Switchgear stands on an upright steel plate under a tray-shaped cover, in a base where a fan stirs up dust. Something has to close the joint between the two.

Measured from the middle of the plate's lower edge:
- the plate is 600 mm wide and 355 mm high, and its lowest 6 mm curve away;
- the cover's side walls stand at x = ±278 mm, with flanges out to ±298 mm;
- its lower and upper walls end as bare 1.5 mm edges, with outer faces at y = 12 and 350 mm;
- M5 screws pass at x = ±289 mm, y = 70 and 290 mm;
- screwed down, the cover stands 2.6 mm off the plate;
- cable grommets reach to x = 263 mm and y = 336 mm.

The cover comes off for service and goes back on the same seal. 60 a year.

Bare sheet edges press on two sides and flanges on the other two, so the seal has to be soft enough to take both. Closed-cell foam, 4 mm thick, is squeezed to 2.6 mm, or by 35 %. It is self-adhesive and stays on the plate when the cover comes off.

Foam alone can't hold that gap of 2.6 mm: in plain 5.5 mm holes the four M5 screws, once tightened, would crush it under the flanges well beyond 35 %, so that it might not spring back for the next closing. So each screw has a steel sleeve round it as a stop, 5.3 mm inside, 10 mm outside and 2.6 mm long, and the seal's holes are 10.5 mm wide to clear it. Some 4 mm of foam still lies under the flat of the flange on either side of each hole. The four sleeves are parts of their own, asked of the plate's designer. They are glued to the plate, centred on their screws, so that none drops out among the switchgear when the cover comes off.

It is cut as one frame, without joints at the corners where dust would enter: 598 x 346 mm outside, 540 x 324 mm inside. The sides are 29 mm wide, to lie under the flanges and take the four 10.5 mm holes. Top and bottom are only 11 mm wide, because they meet a bare edge; that edge lands 4 mm from the outer rim. The frame starts at y = 8 mm, above the plate's bend, and its inner edge clears the grommets.

CAD program (CadQuery, mm):

```python
"""Cover seal."""

import cadquery as cq

SIDES = (-1, 1)
SLEEVE_HOLE = 10.5  # clears the steel stop sleeve round each screw, 5.3 x 10 x 2.6
COVER_W = 556
COVER_SPAN = (12, 350)
COVER_FLANGE = 20
COVER_SEAL_T = 4
COVER_SCREWS = [(side * (COVER_W + COVER_FLANGE + 2) / 2, y) for side in SIDES for y in (70, 290)]

low, high = COVER_SPAN
frame = (
    cq.Workplane("XY", origin=(0, (low + high) / 2, 0))
    .rect(COVER_W + 2 * COVER_FLANGE + 2, high - low + 8)
    .extrude(COVER_SEAL_T)
    .rect(COVER_W - 16, high - low - 14)
    .cutThruAll()
)
screw_holes = (
    cq.Workplane("XY")
    .pushPoints(COVER_SCREWS)
    .circle(SLEEVE_HOLE / 2)
    .extrude(COVER_SEAL_T)
)

result = frame.cut(screw_holes)
```
